Background: a drone's battery is switched on by a fingertip at its end wall, while the switch sits on a circuit board deep inside. Design what links the two.

Datum: the wall's inner face.
- Wall 1.2 mm thick, with a round hole 8.4 mm across inside and 8.3 mm outside.
- Switch: directly behind the hole, its 2.2 mm round key 12.7 mm inward; 1.6 N, 0.25 mm travel.
- The part goes in from inside before the board is screwed down, and must not fall out through the hole.
- A light guide begins 5.8 mm above the hole's centre.
- Lying against a flat surface in a bag must never switch the battery on.
- Tolerances must never hold the switch down.
- A hard thumb may press with 30 N.
- 200,000 a year.

A single plunger spans the gap, and the switch's own spring returns it, so no other part is needed. It is moulded in PC-ABS, in one pull.

The head is 8 mm across, with about 0.2 mm of play in the hole. Its face ends 1.1 mm from the datum, 0.1 mm below the wall's outer surface, so a flat object cannot push it; a soft fingertip can. Behind the wall a 10.1 mm flange, 1 mm thick, keeps the button in and stays clear of the light guide.

The stem reaches 12.4 mm inward and stops 0.3 mm short of the key, so small errors in length cannot hold the switch down. The full stroke is 0.55 mm. The stem tapers from 2.6 to 2.2 mm for draft; at its tip, 30 N gives about 8 MPa. The price of the 0.3 mm gap is a slight rattle.

The model, in build123d:

```python
"""Power button. Its face lies just under the wall's outer surface, so that nothing flat can press it.

z = 0 is the wall's inner face, and z runs outward through the hole.
"""

import math
from build123d import *

WALL = 1.2
BOARD_T = 1.6
PACK_BACK = 117
PACK_BOARD_Y = 100
BUTTON_D = 8
SWITCH_H = 1.5
BUTTON_GAP = 0.3
ADD = Mode.ADD


def outline(points, blend=0.0, inset=0.0):
    """A polygon, moved in by inset, whose corners are rounded over the length blend."""
    corners = [Vector(*p) for p in points]
    if sum(a.cross(b).Z for a, b in zip(corners, corners[1:] + corners[:1])) < 0:
        corners.reverse()
    turns = []
    for before, corner, after in zip(corners[-1:] + corners, corners, corners[1:] + corners[:1]):
        into, out = (corner - before).normalized(), (after - corner).normalized()
        half = math.atan2(into.cross(out).Z, into.dot(out)) / 2
        inward = Vector(0, 0, 1).cross(into + out).normalized()
        corner = corner + inward * (inset / math.cos(half))
        run = max(blend - inset * math.tan(half), blend / 4) if blend else 0
        turns.append((corner - into * run, corner + inward * (run * math.tan(half / 2)), corner + out * run))
    edges = []
    for turn, following in zip(turns, turns[1:] + turns[:1]):
        edges += [Edge.make_three_point_arc(*turn)] if blend else []
        edges.append(Edge.make_line(turn[2], following[0]))
    return Face(Wire(edges))


def turned(profile, at=(0, 0), mode=ADD):
    """A profile of (radius, z) revolved about the upright through at."""
    return revolve(Pos(*at) * (Plane.XZ * outline(profile)), Axis((*at, 0), (0, 0, 1)), mode=mode)


reach, r = PACK_BACK - WALL - PACK_BOARD_Y - BOARD_T - SWITCH_H - BUTTON_GAP, BUTTON_D / 2
with BuildPart() as part:
    turned([(0, -reach), (1.1, -reach), (1.3, -1), (r + 1, -1), (r + 1.05, 0), (r, 0), (r - 0.05, WALL - 0.4), (r - 0.4, WALL - 0.1), (0, WALL - 0.1)])

result = part.part
```
